- Task: the output gear of a camera's tilt drive. It also slips between two plates when the head is knocked.
- Worm: stainless steel, single start, right-hand, module 0.8, pitch diameter 11 mm, pressure angle 20°, lead angle 4.2°; its axis crosses the wheel's at 90°, 21.5 mm away.
- Shaft: 12 mm, fixed, with a flat along one side. The wheel must be able to turn on it.
- Clutch plates: steel, 26 mm across, pressed on both faces with 700 N.
- Room: a wall stands 18 mm from the shaft's axis, and the lower edge of the motor's bracket 17.1 mm from it.
- Speed: 90 rpm at the worm; the wheel side must turn at 10 to 15° a second.
- Torque: 2 N m at most, when the clutch slips.
- Greased, inside a sealed housing.
- 300 pieces a year.

The centre distance settles the size. Twice 21.5 mm less the worm's 11 mm leaves a pitch diameter of 32 mm, which is 40 teeth of module 0.8. That gives 90 / 40 = 2.25 rpm, or 13.5° a second. The tips reach 16.8 mm from the axis and clear the wall by 1.2 mm, but the bracket's edge by only 0.3 mm.

At 2 N m the tooth force is 2 / 0.016 = 125 N. On a face width of 6 mm, the root stress is 125 / (6 x 0.8 x 0.39) = 67 MPa, which phosphor bronze carries. Bronze also runs well on the steel worm and as a friction face.

The blank is turned from bar and the teeth are hobbed at the worm's lead angle and to the same hand, straight across without a throat. Contact is smaller that way, but the wheel's position along its shaft is not critical.

Both faces are plain and flat. The tooth roots lie at 30 mm, outside the 26 mm plates. The bore is 12.06 mm and round, so the shaft's flat does not drive it.

CAD program (build123d, mm):

```python
"""Worm wheel."""

from math import acos, atan2, cos, degrees, radians, sin, tan
from build123d import *

JOURNAL = 12
MODULE = 0.8
TEETH = 40
WORM_D = 11
GEAR_W = 6
HELIX = degrees(atan2(MODULE, WORM_D))  # 4.2 degrees: it locks itself
DOWN = Rot(180, 0, 0)
UNDER = (Align.CENTER, Align.CENTER, Align.MAX)
SIDES = (-1, 1)


def bore(d, depth, point=None):
    """A blind hole down from each current location."""
    Cylinder(d / 2, depth, align=UNDER, mode=Mode.SUBTRACT)
    if point:
        with Locations((0, 0, -depth)):
            Cone(0, d / 2, d / 2 / tan(radians(point / 2)), align=UNDER, mode=Mode.SUBTRACT)


def lead_in(d, size=0.4):
    Cone(d / 2 - 0.1, d / 2 + size, size + 0.1, align=UNDER, mode=Mode.SUBTRACT)


def polar(r, angle):
    return r * cos(radians(angle)), r * sin(radians(angle))


PITCH_R, PRESSURE = MODULE * TEETH / 2, 20
GEAR_BLANK = [(JOURNAL + 0.06, -GEAR_W / 2, 0.3), (2 * (PITCH_R + MODULE), -GEAR_W / 2), (2 * (PITCH_R + MODULE), GEAR_W / 2), (JOURNAL + 0.06, GEAR_W / 2, 0.3)]


def gear_outline():
    base, root, tip = PITCH_R * cos(radians(PRESSURE)), PITCH_R - 1.25 * MODULE, PITCH_R + MODULE
    involute = lambda r: degrees(tan(a := acos(min(base / r, 1))) - a)
    half = lambda r: 90 / TEETH + involute(PITCH_R) - involute(r)
    edges = []
    for k in range(TEETH):
        mid = 360 / TEETH * k
        rising, falling = ([polar(r, mid + s * half(r)) for r in (root, PITCH_R, tip)] for s in SIDES)
        edges += [Edge.make_three_point_arc(*rising), Edge.make_three_point_arc(rising[2], polar(tip, mid), falling[2]), Edge.make_three_point_arc(*falling[::-1]),
                  Edge.make_line(falling[0], polar(root, mid + 360 / TEETH - half(root)))]
    return Face(Wire(edges))


twist = degrees(GEAR_W * tan(radians(HELIX)) / PITCH_R)
with BuildPart() as wheel:
    add(Solid.extrude_linear_with_rotation(Pos(0, 0, -GEAR_W / 2) * Rot(0, 0, -twist / 2) * gear_outline(), (0, 0, 0), (0, 0, GEAR_W), twist))
    with Locations((0, 0, GEAR_W / 2), Pos(0, 0, -GEAR_W / 2) * DOWN):
        bore(GEAR_BLANK[0][0], GEAR_W)
        lead_in(GEAR_BLANK[0][0], 0.3)

result = wheel.part
```
